If a mains supply fails short, this part must cut the live core before anything burns.

- Normal current is up to 8.6 A at 100 V, with a short charging surge at switch-on; the mains may be up to 240 V.
- It is soldered into a 1.6 mm board and is not replaced in service.
- It may take at most 13 mm of board length, because other filter parts crowd round it.
- A choke stands 3.5 mm to one side of its centre line.
- An insulating film hangs 26.5 mm above the board.
- No bare live metal may show more than 1 mm above the board.
- Quantity: 200,000 a year.

The running current is 69% of a 12.5 A rating, and a time-lag type rides through the surge. A ceramic 5 × 20 mm cartridge with a high breaking capacity at 250 V is a standard bought part.

Lying down, its 20 mm body alone would exceed the 13 mm of board. It therefore stands upright. The top lead is bent over and comes back down 7 mm away. Two heat-shrink sleeves, each with a 0.5 mm wall, reach down to 0.5 mm above the board: one on the lead, from the top cap round the bend, and one on the body, over both caps and the upper end of the lead's sleeve.

One common sleeve is not safe. Inside it only 3.9 mm of air parts the bare returning lead from the lower cap, and the sleeve pulls the two together as it shrinks; if they touch, the fuse is bypassed and a short is not cut. With a sleeve on each, nothing pulls them together and 2.9 mm of air parts the sleeves. Even if the lead is pushed against the body, two walls, 1 mm in all, lie between the metal parts.

The sleeved part takes 11.1 × 6.2 mm of board and ends 24.5 mm up. That leaves 2 mm to the film and at least 0.4 mm to the choke. Both leads are 1 mm thick.

The part in CadQuery (millimetres):

```python
"""Fuse. 5 x 20 cartridge, upright, its top lead bent down; body and lead each have their own shrunk sleeve."""

import math

import cadquery as cq

PCB = 1.6
LEAD_OUT = 1.2
FUSE_LEADS = [(0, 0, 1), (-7, 0, 1)]


def wires(leads, top):
    """Round leads, from under the main board up to a height above it."""
    pins = cq.Workplane("XY")
    for x, y, d in leads:
        pins = pins.union(
            cq.Workplane("XY", origin=(x, y, -PCB - LEAD_OUT))
            .circle(d / 2)
            .extrude(top + PCB + LEAD_OUT)
        )
    return pins


# Two sleeves, each with a 0.5 wall: the body's, and the lead's from the top cap round the bend
body_r, lead_r = 3.1, 1
lead_x = FUSE_LEADS[1][0]
bottom, body_top, top = 0.5, 22, 24.5
bend_r = 2  # of the lead's middle line
over = top - lead_r  # height of that line where it crosses over
k = bend_r * (1 - math.sqrt(0.5))  # from a bend's corner to the middle of its arc

lead_path = (
    cq.Workplane("XZ")
    .moveTo(lead_x, bottom)
    .lineTo(lead_x, over - bend_r)
    .threePointArc((lead_x + k, over - k), (lead_x + bend_r, over))
    .lineTo(-bend_r, over)
    .threePointArc((-k, over - k), (0, over - bend_r))
    .lineTo(0, body_top - 1)  # its upper end is inside the body's sleeve
)
lead_sleeve = (
    cq.Workplane("XY", origin=(lead_x, 0, bottom)).circle(lead_r).sweep(lead_path)
)

fuse = (
    cq.Workplane("XY", origin=(0, 0, bottom))
    .circle(body_r)
    .extrude(body_top - bottom)
    .union(lead_sleeve)
    .union(wires(FUSE_LEADS, 1))
)

result = fuse
```
